Behind the head of a meat saw, an enclosure holds the controls; this piece is its floor and two long sides, and two flat end plates, a flat frame round the mouth and a sealed panel on that frame, which carries the push buttons, all drawn by others, close it watertight. It must hold, on the floor, a board of 120 x 90 mm, a contactor of 58 x 45 mm and 57 mm high, and a resistor 15 mm high, the last under push buttons that reach 42.5 mm in from the sides' edges. The mouth faces left, level with the head's left edge; from that edge there are 115 mm to the right before the next housing, and 190 mm back from the head's wall, on which one long side is hung. Studs welded on afterwards carry everything: three M6 on that side, and on the floor four M3 for the board, two M4 for the contactor and two M3 for the resistor. It is washed by hand daily, and 1,000 are made a year.

The piece is a plain channel with two bends, open at both ends. A five-sided tray would need four folded corners to be closed. Here the ends are flat plates, and every seam can be reached. It is laser cut and bent from 2 mm stainless 304, which needs no paint against the washing and welds tight.

Outside it is 140 mm wide, 184 mm long and 78 mm deep. The 136 mm inside leaves 8 mm on each side of the board. Board and contactor, end to end, take 135 mm of the length, and the rest is for cable entries and wires.

The 76 mm inner depth leaves 19 mm over the contactor. The buttons end 33.5 mm above the floor, so they clear the resistor by 18.5 mm.

The sides are left without holes, so nothing there needs sealing.

The model, in OpenSCAD:

```openscad
// Control box, drawn with its mouth up. In the saw z points left, y up and x to the head's wall.

$fn = 96;

BOX = [140, 184, 78];
BOX_T = 2;

w = BOX[0];
d = BOX[1];
h = BOX[2];
t = BOX_T;

eps = 0.01;

// Rectangle standing on y = 0, its two lower corners rounded
module round_bottom(w, h, r) {
    hull() {
        for (x = [-1, 1])
            translate([x * (w / 2 - r), r])
                circle(r);
        translate([-w / 2, r])
            square([w, h - r]);
    }
}

// Sheet bent up along both long sides, inner radius t
module box() {
    rotate([90, 0, 0])
        linear_extrude(d, center = true)
            difference() {
                round_bottom(w, h, 2 * t);
                translate([0, t])
                    round_bottom(w - 2 * t, h - t + eps, t);
            }
}

box();
```
